This plate ends a two-cell fuel cell stack, feeds one membrane and passes 30 A to a collector. Datum: centre of its cell face; mm.

- Outline 160 x 75; 13 mm ducts at (±66.5, ±22.5). Only (66.5, 22.5) and (-66.5, -22.5) feed the cell. Turned end over end, it serves the other gas.
- A 4 mm bead presses a 0.18 frame onto this face: rings of radius 9.5 round ducts, runs at x ±76 and y ±33 (±30.5 beyond x ±55.5).
- Opposite: a 1.5 stop wall round a 104 x 54 field with 22 x 4 end bays, and 1 mm lengthwise ribs at 2.5 pitch from y 0, 0.1 lower. Pressed membrane: 0.38.
- Frame holes 16.6; collector gaskets need 0.3 rims.
- A 16 x 1.8 lug at edge y -37.5, its inner corners rounded 1.6, rises 1.72; wrongly laid plates must foul it.
- 15 kN, 1 bar, wet gas, 80 °C.
- 1,000 a year.

Wet gas and 30 A call for a metal that resists corrosion: 316L, given a conductive coat. At 1,000 a year I mill it from 4 mm bar.

The bead needs an unbroken face, so gas passes beneath it. Two 1.1 mm holes slant from each feeding port into a well inside the field. At 3 mm thick, the plate keeps about 0.4 mm of metal over them.

Ribs match those opposite along their straight runs and lie 0.1 mm below the wall, which leaves the membrane its 0.38 mm. Channels are 0.6 mm deep below the ribs, and two dividers make three passes, for faster gas. The outside field gets no feeds, and its ribs are level with the face for the collector.

Rims stand 0.3 mm high on both faces. Their rounded flanks are 16.4 mm across at the foot, so they centre the frame's holes. A pocket 16.4 x 2 mm and 2 mm deep clears the lug. Only the cell face has one, so a plate laid wrongly rides up.

The part in FreeCAD (millimetres):

```python
"""Outer plate, cell face up. z = 0 is its middle plane, 1.5 mm below the brief's datum."""

import math

import FreeCAD as App
import Part
from FreeCAD import Vector

LENGTH, WIDTH, THICK = 160, 75, 3
CORNER_R, EDGE_BREAK = 2.5, 0.3
CUTTER_R = 1.6  # inside corners of the lug's pocket
FACE_Z = THICK / 2
PORT_D, PORT_X, PORT_Y, PORT_BREAK = 13, 66.5, 22.5, 0.15
RIM_D, RIM_R = 15, 1  # the outer plates' rims: flat top, rounded flank
RELIEF = 0.3  # rims above the face
RIM_Z = FACE_Z + RELIEF
RIB, CHANNEL, CHANNEL_DEPTH = 1, 1.5, 0.6
PITCH = RIB + CHANNEL
HOOKED_RIBS, BANK_RIBS = 5, 6  # in the middle pass; in each side bank
BANK_X = 47.5  # where a bank's ribs end
HOOK_X, HOOK_LENGTH, HOOK_R = 51, 3, 4
HOOK_ANGLE = 35  # leaves room for a 1 mm cutter
DIVIDER_Y, DIVIDER_R, NOOK_R = (HOOKED_RIBS + 1) / 2 * PITCH, 2.5, 0.8
BANK_Y = DIVIDER_Y + BANK_RIBS * PITCH  # a bank's outermost rib
TURN_X, TURN_Y, TURN_R = BANK_X + PITCH, BANK_Y + PITCH, 1.5  # the rib that turns round each bank
TURN_TIP = DIVIDER_Y + 1.5 * PITCH
FIELD_X, FIELD_Y, FIELD_R = TURN_X + PITCH - RIB / 2, TURN_Y + PITCH - RIB / 2, 2  # the wall's inner face
BAY_WIDTH, BAY_DEPTH, BAY_R = 22, 4, 3.5  # the wall steps out between the ports
WALL, MOAT_DEPTH = 1.5, 0.2  # a dry moat runs round the outer plates' walls
KEY_LENGTH = 16
KEY_THICK = 1.8
KEY_PLAY = 0.2
POCKET_DEPTH = 2
FEED_D, FEED_FAN, FEED_ANGLE = 1.1, 8, 9
OUTER_CROSSING = 11
WELL_X, WELL_LENGTH = FIELD_X - CHANNEL / 2, 6  # down to the middle plane
FEED_LENGTH = 15.5  # from the port's axis
HYDROGEN_SIDE, AIR_SIDE = 0, 180  # the plate as it lies, and turned end over end
BOTH_SIDES = (HYDROGEN_SIDE, AIR_SIDE)
OUTER_FED = (HYDROGEN_SIDE,)  # turned over, the same plate feeds air
MEA = 0.38  # room for the stack builder's pressed membrane assembly
FRAME = 0.18  # its 0.08 film, with 0.05 of silicone printed on each side to seal against bare steel
SEAT = (MEA - FRAME) / 2  # a fed field's ribs lie this far below its wall

X_AXIS, Y_AXIS, Z_AXIS = Vector(1, 0, 0), Vector(0, 1, 0), Vector(0, 0, 1)


def rounded_face(corners):
    """A face on XY from its corners, each (x, y, radius), counterclockwise."""
    points = [Vector(x, y, 0) for x, y, _ in corners]
    bends = []
    for i, point in enumerate(points):
        radius = corners[i][2]
        back = (points[i - 1] - point).normalize()
        ahead = (points[(i + 1) % len(points)] - point).normalize()
        half = back.getAngle(ahead) / 2
        reach = radius / math.tan(half)
        middle = point + (back + ahead).normalize() * (radius / math.sin(half) - radius)
        bends.append((point + back * reach, middle, point + ahead * reach))
    edges = []
    for i, (start, middle, end) in enumerate(bends):
        last = bends[i - 1][2]
        if last.distanceToPoint(start) > 1e-6:
            edges.append(Part.LineSegment(last, start).toShape())
        if corners[i][2]:
            edges.append(Part.Arc(start, middle, end).toShape())
    return Part.Face(Part.Wire(edges))


def slot_face(points, width, radius=0):
    """A round-ended slot along a line through the points, with the line's corners rounded."""
    half = width / 2
    points = [Vector(x, y, 0) for x, y in points]
    corners = []
    for line in (points, points[::-1]):  # up the right side, then back down the other
        ways = [(b - a).normalize() for a, b in zip(line, line[1:])]
        start = line[0] + (ways[0].cross(Z_AXIS) - ways[0]) * half
        corners.append((start.x, start.y, half))
        for point, a, b in zip(line[1:-1], ways, ways[1:]):
            corner = point + (a + b).cross(Z_AXIS) * (half / (1 + a.dot(b)))
            left_turn = a.cross(b).z > 0
            corners.append((corner.x, corner.y, radius + half if left_turn else radius - half))
        end = line[-1] + (ways[-1].cross(Z_AXIS) + ways[-1]) * half
        corners.append((end.x, end.y, half))
    return rounded_face(corners)


def slab(face, bottom, top):
    return face.translated(Vector(0, 0, bottom)).extrude(Vector(0, 0, top - bottom))


def on_sides(shape, sides=BOTH_SIDES):
    return [shape.rotated(Vector(0, 0, 0), Y_AXIS, side) for side in sides]


def feed_places(sides, crossing):
    """Each feed hole's axis: in at one port, out at the diagonally opposite one."""
    slant = App.Placement(Vector(0, 0, -crossing * math.tan(math.radians(FEED_ANGLE))),
                          App.Rotation(Y_AXIS, FEED_ANGLE - 90))
    port = App.Placement(Vector(PORT_X, PORT_Y, 0), App.Rotation())
    places = []
    for side in sides:
        for end in (0, 180):
            turned = App.Placement(Vector(0, 0, 0), App.Rotation(Y_AXIS, side) * App.Rotation(Z_AXIS, end))
            for way in (1, -1):
                fan = App.Placement(Vector(0, 0, 0), App.Rotation(Z_AXIS, way * FEED_FAN))
                places.append(turned * port * fan * slant)
    return places


def port_places():
    return [Vector(x, y, 0) for x in (-PORT_X, PORT_X) for y in (-PORT_Y, PORT_Y)]


def field_face(margin=0):
    """The room inside the wall, with a bay at each end, and a margin round it."""
    x, y = FIELD_X + margin, FIELD_Y + margin
    shift = margin * math.tan(math.radians(22.5))  # the bay's sides slant at 45 degrees
    mouth, back = BAY_WIDTH / 2 + shift, BAY_WIDTH / 2 - BAY_DEPTH + shift
    half = [
        (x, -mouth, BAY_R - margin),
        (x + BAY_DEPTH, -back, BAY_R + margin),
        (x + BAY_DEPTH, back, BAY_R + margin),
        (x, mouth, BAY_R - margin),
        (x, y, FIELD_R + margin),
        (-x, y, FIELD_R + margin),
    ]
    return rounded_face(half + [(-x, -y, r) for x, y, r in half])


def passes_face():
    """Two dividers, each turning into the wall at one end, lead the gas along the field three times."""
    low, high = DIVIDER_Y - RIB / 2, DIVIDER_Y + RIB / 2
    tip = -TURN_X - RIB / 2
    bay_x, bay_y = FIELD_X + BAY_DEPTH, BAY_WIDTH / 2 - BAY_DEPTH
    # the nook between the divider's bend and the bay's slanted side
    bend_x, bend_y, bend_r = FIELD_X + RIB / 2 - DIVIDER_R, DIVIDER_Y + DIVIDER_R, DIVIDER_R + RIB / 2
    gap = (FIELD_X + BAY_WIDTH / 2 - bend_x - bend_y) / math.sqrt(2)
    lean = math.radians(45) + math.asin((gap - NOOK_R) / (bend_r + NOOK_R))
    bend = bend_r * math.tan(lean / 2)
    reach = bend + NOOK_R * math.tan((lean + math.radians(45)) / 2)
    half = [
        (bay_x, -bay_y, BAY_R),
        (bay_x, bay_y, BAY_R),
        (bend_x + bend + reach * math.cos(lean), low + reach * math.sin(lean), NOOK_R),
        (bend_x + bend, low, bend_r),
        (tip, low, RIB / 2),
        (tip, high, RIB / 2),
        (FIELD_X, high, DIVIDER_R - RIB / 2),
        (FIELD_X, FIELD_Y, FIELD_R),
        (-FIELD_X, FIELD_Y, FIELD_R),
        (-FIELD_X, BAY_WIDTH / 2, BAY_R),
    ]
    return rounded_face(half + [(-x, -y, r) for x, y, r in half])


def rib_faces():
    """Hooked ribs from bay to bay; on each side a straight bank and the rib that turns round it."""
    tip_x = HOOK_X + HOOK_LENGTH * math.cos(math.radians(HOOK_ANGLE))
    tip_y = -HOOK_LENGTH * math.sin(math.radians(HOOK_ANGLE))
    hooked = slot_face([(-tip_x, -tip_y), (-HOOK_X, 0), (HOOK_X, 0), (tip_x, tip_y)], RIB, HOOK_R)
    turn = slot_face([(-TURN_X, TURN_TIP), (-TURN_X, TURN_Y), (TURN_X, TURN_Y), (TURN_X, TURN_TIP)], RIB, TURN_R)
    straight = slot_face([(-BANK_X, 0), (BANK_X, 0)], RIB)
    ribs = [hooked.translated(Vector(0, (i - (HOOKED_RIBS - 1) / 2) * PITCH, 0)) for i in range(HOOKED_RIBS)]
    for way in (1, -1):
        ribs += [straight.translated(Vector(0, way * (DIVIDER_Y + (i + 1) * PITCH), 0)) for i in range(BANK_RIBS)]
    ribs += [turn, turn.rotated(Vector(0, 0, 0), Z_AXIS, 180)]
    return ribs


def key_face(play=0):
    """The lug's outline, with play round it, in the middle of the long edge at y -37.5."""
    x = KEY_LENGTH / 2 + play
    y = -WIDTH / 2
    top = y + KEY_THICK + play
    return rounded_face([(-x, y, 0), (x, y, 0), (x, top, CUTTER_R), (-x, top, CUTTER_R)])


def flow_plate(rim, fed_sides, crossing):
    """A plate with a walled field on each face, four ports inside the given rim, and feeds to the given sides."""
    floor_z = FACE_Z - SEAT - CHANNEL_DEPTH
    x, y = LENGTH / 2, WIDTH / 2
    outline = rounded_face([(-x, -y, CORNER_R), (x, -y, CORNER_R), (x, y, CORNER_R), (-x, y, CORNER_R)])
    plate = slab(outline, -FACE_Z, FACE_Z)
    plate = plate.makeChamfer(EDGE_BREAK, [e for e in plate.Edges if abs(abs(e.CenterOfMass.z) - FACE_Z) < 1e-6])

    seat = slab(field_face(), FACE_Z - SEAT, FACE_Z)
    plate = plate.cut(on_sides(seat, fed_sides)).removeSplitter()
    channels = slab(passes_face(), floor_z, FACE_Z).cut([slab(rib, floor_z, FACE_Z) for rib in rib_faces()])
    plate = plate.cut(on_sides(channels)).removeSplitter()

    plate = plate.fuse([rim.translated(place) for place in port_places()]).removeSplitter()
    bore = Part.makeCylinder(PORT_D / 2, 4 * RIM_Z, Vector(0, 0, -2 * RIM_Z))
    plate = plate.cut([bore.translated(place) for place in port_places()]).removeSplitter()
    circles = [e for e in plate.Edges if isinstance(e.Curve, Part.Circle)]
    plate = plate.makeChamfer(PORT_BREAK, [e for e in circles if abs(e.Curve.Radius - PORT_D / 2) < 1e-6])

    reach = (WELL_LENGTH - CHANNEL) / 2
    for x, y in ((WELL_X, PORT_Y), (-WELL_X, -PORT_Y)):
        well = slab(slot_face([(x, y - reach), (x, y + reach)], CHANNEL), 0, floor_z)
        plate = plate.cut(on_sides(well, fed_sides))
    plate = plate.removeSplitter()
    feed = Part.makeCylinder(FEED_D / 2, FEED_LENGTH)
    feeds = [feed.transformed(place.toMatrix()) for place in feed_places(fed_sides, crossing)]
    return plate.cut(feeds).removeSplitter()


rim = Part.makeCylinder(RIM_D / 2 + RIM_R, 2 * RIM_Z, Vector(0, 0, -RIM_Z))
rim = rim.makeFillet(RIM_R, [e for e in rim.Edges if isinstance(e.Curve, Part.Circle)])

plate = flow_plate(rim, OUTER_FED, OUTER_CROSSING)
moat = slab(field_face(WALL + CHANNEL), FACE_Z - MOAT_DEPTH, FACE_Z)
moat = moat.cut(slab(field_face(WALL), FACE_Z - MOAT_DEPTH, FACE_Z))
plate = plate.cut(on_sides(moat))
pocket = slab(key_face(KEY_PLAY), FACE_Z - POCKET_DEPTH, FACE_Z)
plate = plate.cut(on_sides(pocket, OUTER_FED))

result = plate.removeSplitter()
Part.show(result)
```
